At each corner of a moving skate's frame, something must hold the end of a removable side wall; 1,200 are needed a year. The wall is 12 mm thick and fixed by three M12 × 35 screws of class 10.9, at 36, 80 and 124 mm above the floor, and located by a 12 mm dowel, 30 mm long, at 102 mm. All four lie on one upright line, 12.5 mm in from the inner face of the frame's end plate, to which this piece is joined for good. On a bad floor the wall pushes up here with 32 kN. A gear case must pass out sideways 27 mm from the end plate. Floor clearance ends at 14 mm and a cover lies at 158 mm.

Square bar does this job with one saw cut and a weld. I choose S355, which welds to the end plate without preheating at this size.

The bar is 25 mm square. The passing gear case allows 27 mm, so 2 mm stays free, and the line of holes falls in the bar's middle. In depth, a 35 mm screw through the 12 mm wall finds 23 mm of thread, nearly twice its diameter.

The 32 kN goes mainly through clamping: three screws at about 60 kN each hold 27 kN at a friction of 0.15. The dowel takes the remaining 5 kN at 5,000/113 = 44 MPa.

A length from 22 to 150 mm above the floor leaves 14 mm beyond the lowest screw's centre and 26 mm beyond the highest. The dowel hole has a lead-in, and all holes are drilled after welding through a jig.

The part in CadQuery (millimetres):

```python
"""Post. The side wall is screwed and dowelled to its face on z = POST.
y is the height above the floor; the line of holes lies on x = 0, 12.5 mm from the end plate."""

import cadquery as cq

POST = 25
POST_BOTTOM = 22
POST_TOP = 150
POST_SCREWS = (36, 80, 124)
POST_DOWEL_Z = 102
SIDE_DOWEL = (12, 30)
LEAD_IN = 0.5

post = (
    cq.Workplane("XY", origin=(0, POST_BOTTOM, 0))
    .box(POST, POST_TOP - POST_BOTTOM, POST, centered=(True, False, False))
    .faces(">Z")
    .workplane(origin=(0, 0, POST))
    .pushPoints([(0, z) for z in POST_SCREWS])
    .hole(12)
    .pushPoints([(0, POST_DOWEL_Z)])
    .cskHole(SIDE_DOWEL[0], SIDE_DOWEL[0] + 2 * LEAD_IN, 90)
)

result = post
```
